Behind the nose of a floor robot, an infrared lamp and a receiver look ahead for obstacles. They need a cover that passes infrared and continues the surface of the bumper around it.

- Datum: floor under the robot's centre, nose -x, z up.
- Bumper wall: outer radius 150 at z 26, tapering inward 1 degree upward, 2.2 thick.
- Opening in it: 76 x 10 with round ends, centred at y 0, z 50, cut parallel to x.
- Sensor hood behind: front face at x -140.5, y ±11.6, z up to 55.2. The bumper moves 4 toward it.
- Fitted from inside; it must not be pushed in by a finger or knocked out by a bump.
- Quantity: 100,000 a year.

Polycarbonate suits a window that gets knocked: it is tough, and a blue grade can pass infrared. Injection moulding gives the curved faces directly.

The raised middle is 75.8 x 9.8 mm, 0.1 mm clear of the opening all round, and its face follows the bumper's radius and taper, so it lies flush.

Behind it a flange of 80 x 14 mm, 1.2 mm thick, bears on the inside of the wall. That leaves about 2 mm of bonding face all round. The flange can't pass outward through the opening, and the bond resists a finger from outside.

In the middle the window is 3.4 mm thick. Its front and back are concentric, so the beams pass with little bending. The back lies near x = -146, almost 6 mm ahead of the hood at y 0. It curves toward the hood's flat front, so at the corners, y ±11.6, the gap is about 5.1 mm. After the 4 mm push about 1.1 mm is left there, and the window still clears the hood.

CAD program (FreeCAD, mm):

```python
"""Nose window."""

import math
import FreeCAD as App
import Part
from FreeCAD import Vector

SKIN = 2.2
DRAFT = 1
BODY_R = 150
RIM_Z = 77.5
SEAM_Z = 26
WINDOW_Z, WINDOW_H, NOSE_WINDOW_L = 50, 10, 76


def tan(angle):
    return math.tan(math.radians(angle))


def wall_r(z):
    return BODY_R - (z - SEAM_Z) * tan(DRAFT)


def wall_layer(outer, inner):
    """A layer of the side wall, between two depths under its face."""
    low, high = SEAM_Z - 10, RIM_Z + 10
    outside, inside = [
        Part.makeCone(wall_r(low) - depth, wall_r(high) - depth, high - low, Vector(0, 0, low))
        for depth in (outer, inner)
    ]
    return outside.cut(inside)


def window_slot(more=0, near=BODY_R - 50, far=BODY_R + 5):
    """The window's outline, extruded straight ahead."""
    r = WINDOW_H / 2 + more
    end = NOSE_WINDOW_L / 2 + more
    y = end - r
    low, high = WINDOW_Z - r, WINDOW_Z + r
    outline = Part.Wire([
        Part.LineSegment(Vector(-near, -y, low), Vector(-near, y, low)).toShape(),
        Part.Arc(Vector(-near, y, low), Vector(-near, end, WINDOW_Z), Vector(-near, y, high)).toShape(),
        Part.LineSegment(Vector(-near, y, high), Vector(-near, -y, high)).toShape(),
        Part.Arc(Vector(-near, -y, high), Vector(-near, -end, WINDOW_Z), Vector(-near, -y, low)).toShape(),
    ])
    return Part.Face(outline).extrude(Vector(near - far, 0, 0))


flange = wall_layer(SKIN, SKIN + 1.2).common(window_slot(2))
window = wall_layer(0, SKIN + 0.5).common(window_slot(-0.1))
window = window.fuse(flange).removeSplitter()

result = window
Part.show(result)
```
